A rod antenna screws onto a frame of 25 mm square steel tube with a 2 mm wall, high on the vehicle where branches strike it. Please design the seat for it.

The antenna has an M12 stud, 13 mm long, and a shoulder 17 mm across that must sit square. Its thin lead leaves through the stud's end and has to go on into the tube, which has a 13 mm hole at that place. The tube's face is flat over its middle 19 mm. The frame is welded, then powder coated. Rain must not reach the tube. 200 a year.

An M12 thread has a pitch of 1.75 mm, so the tube's 2 mm wall would hold about one turn. The thread needs a body of its own, and it is round: a piece of S235 bar, turned, drilled and tapped in one clamping, then welded over the hole.

It is 14 mm high, so the 13 mm stud engages fully and its end stays 1 mm above the tube. The thread goes right through, which lets the lead pass into the tube.

At 20 mm across it leaves 4 mm of wall outside the thread and 2.5 mm of tube on each side for the weld bead. It covers the 13 mm hole with 3.5 mm to spare all round, and the ring of weld keeps the rain out at its foot. Rain could still creep down the thread into the tube, so the stud is screwed in with non-hardening thread sealant all round. A 1 mm chamfer breaks the upper edge. The thread is masked before coating, otherwise the antenna would not screw in.

The model, in CadQuery:

```python
"""Antenna boss."""

import cadquery as cq

BOSS_D = 20
BOSS_H = 14


def tapped_boss(d, h, thread):
    """A weld boss, tapped through."""
    return (
        cq.Workplane("XY")
        .circle(d / 2)
        .circle(thread / 2)
        .extrude(h)
        .faces(">Z")
        .edges(cq.selectors.RadiusNthSelector(-1))
        .chamfer(1)
    )


result = tapped_boss(BOSS_D, BOSS_H, 12)
```
